A pool robot's dirt bin is closed on top by a removable filter, which the owner lifts off and rinses under a tap. Design what carries the mesh. Heights are from the top of the bin's wall.

- The bin's wall is 205.8 × 223.8 mm outside, 1.8 mm thick, with 9 mm outer corners.
- The mesh is a woven polypropylene sheet of 200 × 218 mm, 0.3 mm thick. It must lie inside the wall.
- A sponge cord presses from above along a rectangle of 204 × 222 mm. It needs a flat land 5 mm wide at height 2.5.
- Four ribs above, at 20 and 60 mm either side of the middle, stop the filter at height 3.1. They run along the bin's longer side, over its middle 132 mm.
- When the mesh clogs, suction lifts it with up to 5 kPa.
- It must find its place without care, in chlorinated water. 30,000 a year.

The mesh is polypropylene, so the frame is too: the two can be welded with no adhesive in the water. Injection moulding gives the whole grid in one shot. Straight sides would drag on the mould, so the openings have 1° of draft. They narrow upward by 0.04 mm a side, and come off the same half of the mould as the skirt's inside.

A plate 2.5 mm thick puts the sealing land at the required height. It has 6 × 6 openings of about 27.7 × 30.7 mm, with bars 4 mm wide between them. The ribs hold the middle three cross bars. From there a bar spans 76 mm to the cord; 0.16 N/mm at 5 kPa gives 28 MPa if nothing shares it. That is near PP's limit, so a clogged filter must be tested.

The openings stop well inside the wall. They leave a solid border for the cord above and 7 mm of lap for the weld below.

A skirt 6 mm deep drops over the outside of the bin's wall with 0.4 mm of play all round. It centres the frame when the owner lays it on, stiffens the edge and gives the fingers a hold.

At the corners the skirt's inside radius is 9.4 mm, for the wall's is 9 mm and the play is 0.4 mm. A radius of 10.3 mm would leave only 0.03 mm there, and moulding tolerances would make it jam. The outside radius of 11.6 mm keeps the skirt 2.2 mm thick.

The model, in FreeCAD:

```python
"""Filter frame."""

import math
import FreeCAD as App
import Part
from FreeCAD import Vector

WALL = 2.5
DRAFT = 1.0
BIN_X = 102
BIN_Y = 111


def lean(height, angle=DRAFT):
    return height * math.tan(math.radians(angle))


def outline(x, y, z, width, depth, corner):
    """A rectangle with rounded corners, centred on x, y."""
    dx, dy = width / 2 - corner, depth / 2 - corner
    arcs = []
    for i, (sx, sy) in enumerate([(1, 1), (-1, 1), (-1, -1), (1, -1)]):
        circle = Part.Circle(Vector(x + sx * dx, y + sy * dy, z), Vector(0, 0, 1), corner)
        arcs.append(Part.Arc(circle, i * math.pi / 2, (i + 1) * math.pi / 2).toShape())
    edges = []
    for i, arc in enumerate(arcs):
        following = arcs[(i + 1) % 4]
        start = arc.valueAt(arc.LastParameter)
        end = following.valueAt(following.FirstParameter)
        edges += [arc, Part.LineSegment(start, end).toShape()]
    return Part.Wire(edges)


def block(x, y, z, width, depth, height, corner):
    """A block of width x depth at z; it narrows upward by the draft, a negative height goes down."""
    ends = []
    for rise in (0, height):
        less = lean(rise)
        ends.append(outline(x, y, z + rise, width - 2 * less, depth - 2 * less, corner - less))
    return Part.makeLoft(ends, True, True)


wide, long, cells = 2 * BIN_X + 7, 2 * BIN_Y + 7, (6, 6)
pitch = ((2 * BIN_X - 14) / cells[0], (2 * BIN_Y - 14) / cells[1])

frame = block(0, 0, WALL, wide, long, -(WALL + 6), 11.6)
frame = frame.cut(block(0, 0, 0, wide - 4.4, long - 4.4, -6, 9.4))  # 0.4 outside the bin's wall, round its corners too

openings = []
for i in range(cells[0]):
    for j in range(cells[1]):
        x = (i - (cells[0] - 1) / 2) * pitch[0]
        y = (j - (cells[1] - 1) / 2) * pitch[1]
        openings.append(block(x, y, 0, pitch[0] - 4, pitch[1] - 4, WALL, 3))
frame = frame.cut(openings)  # the openings narrow upward

result = frame
Part.show(result)
```
